In the lift-off hatch of a mapping drone, a sunlight sensor looks up through a window. Something must hold it there and let a user take it out from below without tools.

Measured from the middle of the window, downward:
- The sensor is 39.6 mm wide, 47 mm long and 18.5 mm high, and weighs 35 g. Its sides are straight from 8 mm down to its underside; above that it narrows.
- Its micro-USB socket is in the middle of the front end, 12 mm down. The plug's grip is 10.6 × 7 mm.
- The hatch offers foam cheeks on both sides, with faces 42.2 mm apart. The window and the sensor lean 6.5° to these cheeks. From 13 to 20 mm down, the sides are free between them from 7.7 mm ahead of the middle to 8.5 mm behind it; from 9 to 13 mm down, the hatch's foam skin fills this gap.
- A hard landing of 11 g pulls the sensor down with 4 N.

We need 5,000 a year.

Foam cannot hold a snap, so a thin ABS frame lies between the cheeks and carries the hooks. It is injection moulded with 1.05 mm walls. It starts 8 mm below the window, where the sensor's sides become straight, and is 7.5 mm high. The sensor has 0.12 to 0.25 mm of room on each side.

Two hooks, one in the middle of each long side, reach under the sensor by 0.6 mm. They stand in the gap between the cheeks, so they can bend outward. Only their top 2.5 mm lie beside the hatch's skin, and there they move no more than 0.6 × 2.5² × (3 × 8 − 2.5) / (2 × 8³) = 0.08 mm, which the foam yields. Slits beside each hook run up into the frame and give it 8 mm of free length. The strain as the sensor passes is 1.5 × 1.05 × 0.6 / 8² = 1.5%, which ABS takes for occasional use. A sloping tip lets the sensor push the hooks apart. Their flat seats carry 2 N each on landing.

The front wall is open over 14 mm, so the plug's grip passes with more than 1 mm on each side.

CAD program (CadQuery, mm):

```python
"""Sensor holder. A frame, bonded between the hatch's cheeks, whose hooks hold the sunlight sensor up in its window"""

import math
import cadquery as cq

SIDES = (1, -1)
DRAFT = 0.6


def taper(width, length, base, tip, angle=DRAFT, r=0.0):
    """A centred rectangle at height `base`, drawn to height `tip` with draft."""
    inset = abs(tip - base) * math.tan(math.radians(angle))
    face = cq.Sketch().rect(width, length)
    slim = cq.Sketch().rect(width - 2 * inset, length - 2 * inset)
    if r:
        face = face.vertices().fillet(r)
        slim = slim.vertices().fillet(r - inset)
    return (
        cq.Workplane("XY")
        .placeSketch(face.moved(cq.Location((0, 0, base))), slim.moved(cq.Location((0, 0, tip))))
        .loft(ruled=True)
    )


SENSOR_LONG, SENSOR_WIDE, SENSOR_HIGH = 47, 39.6, 18.5

HOLDER_X, HOLDER_Y = SENSOR_WIDE / 2 + 1.3, SENSOR_LONG / 2 + 1.3
HOLDER_TOP = -8  # its rim, under the window
HOOK_WIDE, HOOK_BARB, HOOK_ROOT, HOOK_SLIT = 10, 0.6, -10.5, 1.2  # two hooks let the sensor come out downward


def holder_room(floor):
    return taper(2 * (HOLDER_X - 1.05), 2 * (HOLDER_Y - 1.05), HOLDER_TOP, floor, r=3)


seat, tip, barb = -SENSOR_HIGH, -SENSOR_HIGH - 1.7, SENSOR_WIDE / 2 - HOOK_BARB

holder = taper(2 * HOLDER_X, 2 * HOLDER_Y, HOLDER_TOP, tip, r=4).cut(holder_room(tip))

# only the hooks reach below the frame
beside_hooks = (
    cq.Workplane("XY", origin=(0, 0, tip))
    .pushPoints([(0, side * (30 + HOOK_WIDE / 2) / 2) for side in SIDES])
    .rect(60, 30 - HOOK_WIDE / 2)
    .extrude(seat + 3 - tip)
)
holder = holder.cut(beside_hooks)

slit = taper(60, HOOK_SLIT + 0.2, tip, HOOK_ROOT)
for side in SIDES:
    holder = holder.cut(slit.translate((0, side * (HOOK_WIDE + HOOK_SLIT) / 2, 0)))

hook = (
    cq.Workplane("XZ")
    .polyline([(barb + 1, seat), (barb, seat), (barb, seat - 0.4), (barb + 1, tip)])
    .close()
    .extrude(HOOK_WIDE / 2 - 0.3, both=True)
)
holder = holder.union(hook).union(hook.mirror("YZ"))

plug = taper(14, 5, HOLDER_TOP, tip, 3).translate((0, 0.5 - HOLDER_Y, 0))
holder = holder.cut(plug)  # for the plug

result = holder
```
